- Upper half of the housing of a jaw crusher's main bearing. It comes off by crane whenever the shaft is lifted out.
- Datum: the bearing's centre. The joint is level with it.
- Bearing: 400 mm outside, 128 mm wide, with a grease groove round its middle.
- Lower half: two ears, 25 mm high and 660 mm apart, with M36 studs 285 mm to each side.
- Inner cover: a loose ring with a collar of 420 × 14 mm, lying 69 to 83 mm from the centre. An 8 mm pin stands 12 mm up from the collar and must stop it turning.
- Outer cover: 490 mm across, 95 mm from the centre, on eight M16 bolts on a 444 mm circle shared by both halves.
- Crushing presses the shaft down, never up.
- Greased by hand through an M10 × 1 nipple, outdoors.
- 80 a year.

Since the load points away from it, the cap has to hold the bearing round and keep dirt out more than carry force. An arch with 55 mm of metal over the bore does that. I cast it in steel, on its side, parted at mid-width with 2 degrees of draft.

Bosses 120 mm high take the studs, whose free length lets them stretch and stay tight. The foot is 659.8 mm wide, so it drops between the ears with 0.2 mm of play. Raised rings bring the width to 190 mm for the covers. The bore has a groove for the collar, and a 10 mm blind hole in its crown takes the pin.

Two lugs with 36 mm holes, 25 degrees to each side of the crown, let it hang level. The grease port sits between them, and a 6 mm passage leads straight down to the bearing's groove.

Joint and stud holes are cut first. The cap is then bolted to its lower half and bored with it, so the two make one round seat.

Two 16 mm dowels bring the cap back to that place whenever it has been off. Without them it could shift 0.2 mm between the ears, and 0.5 mm along the shaft before the collar stops it, while the seat's whole H7 tolerance is 0.057 mm; so it could pinch the bearing and leave a step under the outer cover. They are pressed into the lower half and slide in the cap with about 0.02 mm of play, 285 mm to each side and 55 mm from mid-width toward the outer cover, where they clear the nuts' spot faces.

Before the boring, their holes are reamed to 15.98 mm from above, through the bolted cap and on into the lower half. The cap's are then opened to 16.03 mm, the dowels pressed in and the cap bolted back. I ask the lower half's designer for holes 40 mm deep and dowels 16 m6 × 50 mm that stand 20 mm proud. Both halves are stamped with one number, as they fit only each other, and grease fills the holes above the dowels to keep rain out.

The model, in build123d:

```python
"""Bearing cap."""

import math
from functools import cache
from build123d import *

def sin(angle):
    return math.sin(math.radians(angle))


def cos(angle):
    return math.cos(math.radians(angle))


def tan(angle):
    return math.tan(math.radians(angle))


def swung(point, angle, origin=(0, 0)):
    """A point of a side view that is turned by angle and set at origin."""
    return (origin[0] + point[0] * cos(angle) - point[1] * sin(angle), origin[1] + point[0] * sin(angle) + point[1] * cos(angle))


SIDES = (-1, 1)                             # left and right of the crown, along x
SHAFT_Z = 1535
WEB_T = 30
FRAME_BEARING = (240, 400, 128)             # ISO 15 spherical roller bearing 23148 K
RING_THREAD = 275
SPIGOT_PLAY = 0.1
HOUSING_W, HOUSING_R, HOUSING_BODY = 190, 245, 150            # over the machined rings; over the cast body
DRAFT, CAST_FILLET = 2, 5                   # on castings from a pattern
STOCK = 5                                   # on a casting's machined faces
CAP_R, CAP_HALF, CAP_BOSS_H, CAP_SPOT_D = 255, 330, 120, 82                         # the spot faces take a socket
CAP_REGISTER = CAP_HALF - SPIGOT_PLAY
CAP_EYE_Z, CAP_EYE_R, CAP_EYE_D, CAP_EYE_ANGLE = 285, 38, 36, 25                    # two lifting lugs
CAP_STUD_X = 285
CAP_DOWEL_Y, CAP_DOWEL_HOLE = 55, 16.03     # beside the studs; 16 m6 dowels, pressed into the lower half, slide in these holes
LEAD_IN = 2                                 # chamfers
COVER_BOLT_R = 222
COVER_BOLTS = 8
COVER_TAP = (16, 32)
COLLAR_D, COLLAR_T, COLLAR_PLAY = 420, 14, 0.5                # the inner cover's, in a groove of the split housing
STOP_HOLE = (10, 15)
LOCATING_T = 5
NIPPLE_BOSS = 8
NIPPLE_BOSS_R = 18
NIPPLE_TAP, GREASE_D, GREASE_DEPTH = (10, 9), 6, 82
SPOT_FACE = 5
PITCH = {8: 1.25, 10: 1, 12: 1.75, 14: 1.5, 16: 2, 20: 2.5, 24: 3, 30: 3.5, 36: 4, 48: 5, RING_THREAD: 4}
CLEAR = {8: 9, 12: 13.5, 16: 17.5, 20: 22, 24: 26, 30: 33, 36: 39, 48: 52}
UP = (Align.CENTER, Align.CENTER, Align.MIN)
DOWN = (Align.CENTER, Align.CENTER, Align.MAX)
CUT = Mode.SUBTRACT


def side_view(y=0):
    """The x-z plane at y; it extrudes toward -y."""
    return Plane.XZ.offset(-y)


def at(point, y=0, angle=0):
    """A place given in the side view, turned in it by angle."""
    return Pos(point[0], y, point[1]) * Rot(0, -angle, 0)


def outward(side, y, point=(0, SHAFT_Z)):
    """On that side, y from the middle: z points outward and y up."""
    return Plane((point[0], side * y, point[1]), x_dir=(-side, 0, 0), z_dir=(0, side, 0)).location


def bolt_circle(radius, count=COVER_BOLTS, start=22.5):
    return [swung((radius, 0), start + k * 360 / count) for k in range(count)]


CAP_EYES = [swung((0, CAP_EYE_Z), s * CAP_EYE_ANGLE) for s in SIDES]
COLLAR_BACK = FRAME_BEARING[2] / 2 + LOCATING_T + COLLAR_T    # from the bearing's middle


def section(points, plane=Plane.XZ):
    """A closed outline to revolve or extrude."""
    with BuildSketch(plane) as sketch:
        Polygon(*points, align=None)
    return sketch.sketch


def drilled_depth(d, depth):
    """Of the core hole under a blind thread."""
    return depth + 3 * PITCH[d]


@cache
def tapped(d, depth, point=118):
    """What drill and tap take out of a blind hole, from z = 0 down."""
    core, floor = (d - PITCH[d]) / 2, drilled_depth(d, depth)
    with BuildPart() as hole:
        revolve(section([(0, 0), (d / 2, 0), (d / 2, -depth), (core, -depth), (core, -floor), (0, -floor - core * tan(90 - point / 2))]), Axis.Z)
    return hole.part


@cache
def drilled(d, depth):
    """A blind hole with the drill's point, from z = 0 down."""
    with BuildPart() as hole:
        revolve(section([(0, 1), (d / 2, 1), (d / 2, -depth), (0, -depth - d / 2 / tan(59))]), Axis.Z)
    return hole.part


@cache
def grease_way():
    """M10 x 1 port for a DIN 71412 nipple, and the passage to the bearing's groove."""
    with BuildPart() as hole:
        add(tapped(*NIPPLE_TAP))
        Cylinder(GREASE_D / 2, GREASE_DEPTH, align=DOWN)
    return hole.part


@cache
def nipple_boss():
    """Cast on a round wall, with its face at z = 0."""
    with BuildPart() as boss:
        Cone(NIPPLE_BOSS_R + 2 * NIPPLE_BOSS, NIPPLE_BOSS_R, 2 * NIPPLE_BOSS, align=DOWN)
    return boss.part


def drafted(outline, width):
    """An outline that is drawn out both ways from the parting at z = 0."""
    with BuildPart() as body:
        extrude(outline, width / 2, taper=DRAFT)
        mirror(about=Plane.XY)
    return body.part


def housing_bore():
    """The bearing's seat, H7, with the inner cover's groove, and on the outer side, +y, the threads for the cover bolts."""
    with BuildPart() as bore:
        Cylinder(FRAME_BEARING[1] / 2, HOUSING_W, rotation=(90, 0, 0))
        with Locations(outward(1, -COLLAR_BACK, (0, 0))):
            Cylinder(COLLAR_D / 2 + COLLAR_PLAY, COLLAR_T + COLLAR_PLAY, align=UP)
        with Locations(outward(1, HOUSING_W / 2, (0, 0))), Locations(*bolt_circle(COVER_BOLT_R)):
            add(tapped(*COVER_TAP))
    return bore.part


def housing_rings(stock=0):
    """Raised rings, one on each side of the body: the outer cover lies on one, the other backs the inner cover's collar."""
    foot, top = HOUSING_BODY / 2, HOUSING_W / 2 + stock
    with BuildPart() as rings:
        with BuildSketch() as ring:
            Polygon((0, foot - 1), (HOUSING_R + CAST_FILLET + 1, foot - 1), (HOUSING_R + CAST_FILLET + 1, foot), (HOUSING_R, foot),
                    (HOUSING_R - (top - foot) * tan(DRAFT), top), (0, top), align=None)
            fillet(ring.vertices().sort_by_distance((HOUSING_R, foot, 0))[0], CAST_FILLET)
            mirror(about=Plane.XZ)
        revolve(axis=Axis.Y)
    return rings.part


def cap_casting():
    """Arch, stud bosses, lifting lugs and grease boss, with stock on the joint and the register. It parts at y = 0."""
    with BuildPart() as cap:
        with BuildSketch(mode=Mode.PRIVATE) as arch:
            Circle(CAP_R)
            Rectangle(2 * (CAP_REGISTER + STOCK), 2 * (CAP_BOSS_H + SPOT_FACE))
            fillet([v for v in arch.vertices() if CAP_R / 2 < abs(v.X) < CAP_R], 3 * CAST_FILLET)
            split(bisect_by=side_view(-STOCK), keep=Keep.BOTTOM)
        add(drafted(arch.sketch, HOUSING_BODY), rotation=(90, 0, 0))
        with BuildSketch(mode=Mode.PRIVATE) as lug:
            SlotCenterPoint((0, CAP_EYE_Z - CAP_EYE_R), (0, CAP_EYE_Z), 2 * CAP_EYE_R)
        with Locations(*[Rot(0, s * CAP_EYE_ANGLE, 0) for s in SIDES]):
            add(drafted(lug.sketch, WEB_T), rotation=(90, 0, 0))
        fillet(cap.edges(Select.NEW), CAST_FILLET)
        with Locations(CAP_NIPPLE):
            add(nipple_boss())
    return cap.part


CAP_NIPPLE = Pos(0, 0, CAP_R + NIPPLE_BOSS)
CAP_STOP = Pos(0, COLLAR_T / 2 - COLLAR_BACK, COLLAR_D / 2 + COLLAR_PLAY) * Rot(180, 0, 0)

with BuildPart() as cap:
    add(cap_casting())
    add(housing_rings())
    Box(2 * CAP_REGISTER, HOUSING_W, 2 * HOUSING_R, align=UP, mode=Mode.INTERSECT)      # joint and register
    add(housing_bore(), mode=CUT)
    with Locations(*map(at, CAP_EYES)):
        Cylinder(CAP_EYE_D / 2, WEB_T, rotation=(90, 0, 0), mode=CUT)
    with Locations(*[(s * CAP_STUD_X, 0, CAP_BOSS_H) for s in SIDES]):
        Cylinder(CLEAR[36] / 2, CAP_BOSS_H, align=DOWN, mode=CUT)
        Cylinder(CAP_SPOT_D / 2, CAP_BOSS_H, align=UP, mode=CUT)
    with Locations(*[(s * CAP_STUD_X, CAP_DOWEL_Y, 0) for s in SIDES]):             # right through, to be reamed in line with the lower half
        Cylinder(CAP_DOWEL_HOLE / 2, 2 * CAP_BOSS_H, align=UP, mode=CUT)
        Cone(CAP_DOWEL_HOLE / 2 + LEAD_IN, 0, CAP_DOWEL_HOLE / 2 + LEAD_IN, align=UP, mode=CUT)
    with Locations(CAP_NIPPLE):
        add(grease_way(), mode=CUT)
    with Locations(CAP_STOP):
        add(drilled(*STOP_HOLE), mode=CUT)

result = cap.part
```
